Each shoulder of a tethered walking robot needs a support that holds the arm's first drive and the eye that the robot hangs from. Datum: deck top, the drive's axis and the support's outer face.

- Drive: axis sideways, 40 mm above the deck; body 76 mm across, pointing inward. Its mounting face, with six M4 on 66 mm, lies 6 mm inside the outer face, and its 48 mm output passes outward. Round the output, the support also clamps the outer ring of the drive's bearing, 55 mm across.
- Deck: M6 screws from below, 35 mm ahead and behind; 4 mm pins at 46 mm; all 8 mm inside the outer face.
- Cross rails bolt on in front and behind, 55 mm from the axis: M4 at heights 11 and 29, 12.5 mm inside the outer face.
- Lifting eye: DIN 580 M8, thread 13 mm long, on top.
- Loads: 87 N m about the drive's axis, or leaning the support outward; 1.4 kN on the eye if one tether catches the robot.
- Both sides should share one part, 60 a year.

I make this a thick plate standing on edge, milled from 25 mm 6061. The thickness lets the drive sink in: 19 mm of bore hold its body, and the last 6 mm carry its screws.

The plate is 110 mm long, from rail to rail. The deck screws are 70 mm apart, so 87 N m about the drive's axis pulls on one of them with about 1.2 kN. Leaning outward is worse: the screws sit 8 mm from the outer edge, which puts about 5.4 kN on each. M6 engaging 12 mm of thread holds that. The pins fix the place.

The height follows from the eye. The drive's bore ends 78 mm above the deck. At 92 mm the post leaves 14 mm of metal over it, just enough for the eye's 13 mm thread, and the pull runs down both sides of the bore.

Above the rail screws the corners are sloped and rounded away, and a slot on each side of the bore, open inward with a 3 mm floor, saves weight. Front and back are alike, so turning the post half round makes it the other side's.

The model, in build123d:

```python
"""Shoulder post, drawn in its place on the robot's left side.

X points outward from the robot's middle, Y to the back, Z up from its waist roll axis.
The deck top is at z = 336, the drive's axis at y = 0 and z = 376, the outer face at x = 135.
"""

import math
from dataclasses import dataclass, replace
from build123d import *

SHOULDER_X = 210
SHOULDER_Z = 376  # over the waist roll axis
LEAD_IN = 0.5
PIN_PRESS = 0.02
SEAT_UNDER = 0.1
PITCH = {2: 0.4, 2.5: 0.45, 3: 0.5, 4: 0.7, 5: 0.8, 6: 1, 8: 1.25, 10: 1}  # M10 is fine
CLEARANCE = {2: 2.4, 2.5: 2.9, 3: 3.4, 4: 4.5, 5: 5.5, 6: 6.6}
COUNTERSINK = 2.24  # ISO 10642 head, in diameters
BOARD_T = 1.6


@dataclass(frozen=True)
class Socket:
    """A right-angle power socket of the AMASS XT series; two stand side by side on each driver board."""
    number: str
    amps: int
    width: float
    height: float
    mouth: float  # from its pins
    plug: float  # what stands out of the mouth
    pitch: float
    hole: float
    inset: float  # of its pins, from the board's round edge
    spacing: float
    grams: float


XT30 = Socket("XT30PW-M", 15, width=10.2, height=5.2, mouth=13.1, plug=7, pitch=5, hole=1.9, inset=7, spacing=14.6, grams=3)


@dataclass(frozen=True)
class Module:
    """A joint drive along Z: mounting face on z = 0, output flange below it, motor and driver above."""
    name: str
    front: str  # modules of one front share flange and output bearing
    frame: str  # modules of one frame share end shield, board and socket
    od: float
    rear_d: float  # of the motor's far end
    out: float  # flange face under the mounting face
    flange_d: float
    pilot_d: float
    dowel: tuple  # pins between flange and link: diameter, length
    roller: tuple  # crossed roller bearing: bore, outside, width
    bearing: tuple  # rotor bearings: number, bore, outside, width
    tube: tuple  # wire tube: outside, wall
    tube_seat: float  # outside of its bearing and seal
    link: tuple  # bolt circles: diameter, thread, count
    mount: tuple
    boss: tuple
    ring: tuple  # clamps the ring gear between both housings
    lid: tuple
    keys: tuple  # pins between ring gear and housing: circle, diameter, length, count
    boss_d: float  # the reducer's output boss
    boss_t: float
    ring_d: float
    spigot_d: float
    teeth_d: float  # pitch circle of the ring
    stub: tuple  # rotor shaft in the reducer's input: diameter, across its two flats
    grip: float  # its length
    wall: float  # between gears and motor
    lead_r: float  # phase leads, from the axis
    ring_z: float
    ring_w: float
    motor: tuple  # outside, stack, length over windings, air gap diameter, rotor bore, bare rim
    winding: tuple  # N m all day, rpm at 48 V, connection, phase lead diameter
    socket: Socket
    board_screw: float
    cover_d: float  # crown of the rear cover
    cover_h: float
    rating: tuple  # N m rated, N m peak
    grams: tuple  # stator, rotor, ring gear, output member, input member
    finish: tuple  # housing, cover
    wave: int = 0  # ratio of a strain wave set
    collar: tuple = ()  # on a flexspline whose boss is too slim to clamp the output bearing: diameter, thickness
    teeth: int = 0  # of a planetary set's ring, which all its stages share
    stages: tuple = ()  # from the motor on: teeth of the sun, width
    like: object = None  # the module whose motor and cover it has

    ratio = property(lambda m: m.wave or round(math.prod(1 + m.teeth / sun for sun, _ in m.stages), 1))
    speed = property(lambda m: int(6 * m.winding[1] / m.ratio))  # degrees a second
    boss_z = property(lambda m: m.roller[2] - SEAT_UNDER)
    motor_z = property(lambda m: m.ring_z + m.ring_w)
    # The motor end counts from motor_z, the face of the motor housing
    overhang = property(lambda m: (m.motor[2] - m.motor[1]) / 2)
    stack_z = property(lambda m: m.wall + 1 + m.overhang)
    shield_z = property(lambda m: m.wall + m.motor[2] + 3.5)
    board_z = property(lambda m: m.shield_z + POST_H)
    parts_z = property(lambda m: m.board_z + BOARD_T)
    band_z = property(lambda m: m.shield_z + 5)
    length = property(lambda m: m.shield_z + m.cover_h)
    cover_bore = property(lambda m: m.cover_d - 2 * COVER_WALL)
    board_d = property(lambda m: m.cover_bore - 0.4)
    pins_x = property(lambda m: m.board_d / 2 - m.socket.inset)
    tongue_x = property(lambda m: m.pins_x + m.socket.mouth - 0.5)  # the board's tongue carries the sockets out through the cover
    banded = property(lambda m: m.ring[0] > m.ring_d)  # its screws pass outside the ring gear, through a band of the gear housing
    plate = property(lambda m: m.out - 1)  # thickness of the bracket that carries it


BLACK = "#1b1b1e anodised"
ARM = Module("Arm", "Small", "Small", od=66, rear_d=66, out=6, flange_d=36, pilot_d=10, dowel=(2.5, 10), roller=(25, 41, 8), bearing=(6800, 10, 19, 5),
             tube=(4, 0.8), tube_seat=8, keys=(54, 3, 10, 2),
             link=(29, 3, 6), mount=(54, 4, 4), boss=(19, 3, 6), ring=(54, 3, 6), lid=(60, 2.5, 4), boss_d=28, boss_t=6, ring_d=60, spigot_d=62,
             teeth_d=43.2, stub=(9.5, 8.5), grip=4, wall=6, lead_r=21.5, wave=100, ring_z=29.5, ring_w=6.5, motor=(50, 14, 22, 35, 26, 1.6),
             winding=(0.42, 3800, "star", 1.4), socket=XT30, board_screw=2, cover_d=55, cover_h=19, rating=(24, 54),
             grams=(113, 49, 75, 30, 45), finish=(BLACK, BLACK))
SHOULDER = replace(ARM, name="Shoulder", front="Shoulder", od=76, out=7, flange_d=48, pilot_d=14, dowel=(3, 12), roller=(30, 55, 10), link=(40, 4, 6),
                   mount=(66, 4, 6), boss=(23, 4, 6), ring=(63, 3, 6), boss_d=32, boss_t=8, ring_d=70, spigot_d=72, teeth_d=50.8, wave=120, ring_z=33.5,
                   ring_w=7.5, keys=(63, 3, 10, 2), collar=(36, 2.5), rating=(37, 87), grams=(113, 49, 130, 76, 64))
COVER_WALL = 1.5
POST_H = 6
DECK_Z = 328
CHEST_PLATE_T = 8
DECK_TOP = DECK_Z + CHEST_PLATE_T
CHEST_Y = (-55, 122)
POST_X = (110, 135)
POST_TOP = SHOULDER_Z + 52
RAIL_T = 6
WAY = {"+x": (1, 0, 0), "-x": (-1, 0, 0), "+y": (0, 1, 0), "-y": (0, -1, 0), "+z": (0, 0, 1), "-z": (0, 0, -1)}
DOWN = (Align.CENTER, Align.CENTER, Align.MAX)
CUT = Mode.SUBTRACT
FLIP = Rot(180, 0, 0)


def at(x, y, z, way="+z", clock=None):
    """A place whose Z points along way and whose X points along clock."""
    return Plane((x, y, z), x_dir=WAY[clock or ("+y" if "x" in way else "+x")], z_dir=WAY[way]).location


def polar(r, degrees, x=0, y=0):
    return x + r * math.cos(math.radians(degrees)), y + r * math.sin(math.radians(degrees))


def circle_of(d, count, z=0, half=False):
    return [Rot(0, 0, 360 * (k + half / 2) / count) * Pos(d / 2, 0, z) for k in range(count)]


def closed(corners):
    """The face inside corners that are a point or the three points of an arc, with straight lines between them."""
    edges = []
    for this, following in zip(corners, corners[1:] + corners[:1]):
        if len(this) == 3:
            edges.append(Edge.make_three_point_arc(*this))
        if (following[0] - this[-1]).length > 1e-6:
            edges.append(Edge.make_line(this[-1], following[0]))
    return Face(Wire(edges))


def outline(points):
    """A polygon of (u, v) or (u, v, corner radius)."""
    corners = []
    for k, point in enumerate(points):
        p = Vector(*point[:2])
        a, b = ((Vector(*points[i % len(points)][:2]) - p).normalized() for i in (k - 1, k + 1))
        r, half = point[2] if len(point) > 2 else 0, math.acos(max(-1, a.dot(b))) / 2
        corners.append([p + a * (r / math.tan(half)), p + (a + b).normalized() * (r / math.sin(half) - r), p + b * (r / math.tan(half))] if r else [p])
    return closed(corners)


def tangent(first, second):
    """The direction in which a belt's run from one wheel to the next faces."""
    (u0, v0, r0), (u1, v1, r1) = first, second
    return math.degrees(math.atan2(v1 - v0, u1 - u0) - math.acos((r0 - r1) / math.hypot(u1 - u0, v1 - v0)))


def belt(wheels):
    """The outline of a belt laid anticlockwise round wheels (u, v, radius); a negative radius makes a hollow."""
    normals, corners = [tangent(*pair) for pair in zip(wheels, wheels[1:] + wheels[:1])], []
    for k, (u, v, r) in enumerate(wheels):
        sweep = (normals[k] - normals[k - 1]) % 360 - 360 * (r < 0)
        corners.append([Vector(*polar(r, normals[k - 1] + sweep * t, u, v)) for t in ((0, 0.5, 1) if r else (0,))])
    return closed(corners)


def both_sides(points):
    return points + [(-p[0], *p[1:]) for p in reversed(points)]


def pad(axis, start, end, sketch, mode=Mode.ADD):
    """Extrudes along an axis; the sketch's u and v are the other two of x, y, z."""
    plane = {"x": Plane.YZ.offset(start), "y": Plane.XZ.offset(-start), "z": Plane.XY.offset(start)}[axis]
    extrude(sketch.moved(plane.location), amount=end - start, dir=WAY["+" + axis], mode=mode)


def chamfered(profile):
    """The points of a profile of (r, z) or (r, z, chamfer)."""
    points = []
    for k, (r, z, *c) in enumerate(profile):
        for r1, z1, *_ in (profile[k - 1], profile[(k + 1) % len(profile)]) if c else ():
            f = c[0] / math.hypot(r1 - r, z1 - z)
            points.append((r + f * (r1 - r), z + f * (z1 - z)))
        if not c:
            points.append((r, z))
    return points


def turn(profile, place=Location(), mode=Mode.ADD):
    revolve(outline(chamfered(profile)).moved(place * Plane.XZ.location), Axis.Z.located(place), mode=mode)


def sunken(places, depth):
    return [p * Pos(0, 0, -depth) for p in places]


def drill(places, d, depth):
    with Locations(*places):
        Cylinder(d / 2, depth, align=DOWN, mode=CUT)


def tap(places, m, depth, through=False):
    drill(places, m, depth)
    if not through:
        drill(places, m - PITCH[m], depth + 3 * PITCH[m])


def countersink(places, m, depth):
    for p in places:
        seat(p, CLEARANCE[m], depth, (COUNTERSINK * m - CLEARANCE[m]) / 2)


def seat(place, d, depth, lead=LEAD_IN):
    """A bore with a lead-in."""
    turn([(0, 0), (d / 2 + lead, 0), (d / 2, -lead), (d / 2, -depth), (0, -depth)], place, CUT)


def mount_holes(m, drive):
    return [drive * p * FLIP for p in circle_of(m.mount[0], m.mount[2], -m.plate, half=True)]


def drive_seat(m, drive, collar):
    """Receives a module: pilot for its housing, a lip that clamps its output bearing, and its bolt circle."""
    if collar:
        seat(drive * Pos(0, 0, collar), m.od, collar)
    drill([drive], m.flange_d + 1.5, m.plate)
    if m.front == "Hip":  # clear of the inner ring and its seal
        drill([drive], m.roller[1] - 8, 0.5)
    countersink(mount_holes(m, drive), m.mount[1], m.plate)


SHOULDER_PITCH_DRIVE = at(POST_X[1] - SHOULDER.plate - SHOULDER_X, 0, 0, "-x")
POST_MID = sum(POST_X) / 2
POST_SCREWS = [at(127, y, DECK_Z, "-z") for y in (-35, 35)]
POST_DOWELS = [at(127, y, DECK_TOP, "-z") for y in (-46, 46)]
RAIL_Z = SHOULDER_Z - 11
FRONT_RAIL_SCREWS = [at(x, CHEST_Y[0] - RAIL_T, z, "-y") for x in (-POST_MID, POST_MID) for z in (RAIL_Z - 18, RAIL_Z)]
REAR_RAIL_SCREWS = [Rot(0, 0, 180) * p for p in FRONT_RAIL_SCREWS]

with BuildPart() as post:
    pad("x", *POST_X, outline(both_sides([(-CHEST_Y[0], DECK_TOP), (-CHEST_Y[0], SHOULDER_Z + 18, 30), (24, POST_TOP, 28)])))
    drive_seat(SHOULDER, Pos(SHOULDER_X, 0, SHOULDER_Z) * SHOULDER_PITCH_DRIVE, POST_X[1] - POST_X[0] - SHOULDER.plate)
    for s in (-1, 1):
        pad("x", POST_X[0], POST_X[1] - 3, belt([(s * 46.5, SHOULDER_Z + 1, 5.5), (s * 41, SHOULDER_Z + 21, 5.2)]), CUT)
    tap(sunken(POST_SCREWS, CHEST_PLATE_T), 6, 14)
    drill(POST_DOWELS, 4 - PIN_PRESS, 6)
    tap([p for p in sunken(FRONT_RAIL_SCREWS + REAR_RAIL_SCREWS, RAIL_T) if p.position.X > 0], 4, 10)
    tap([at(POST_MID - 2, 0, POST_TOP)], 8, 18, through=True)  # DIN 580 M8 lifting eye

result = post.part
```
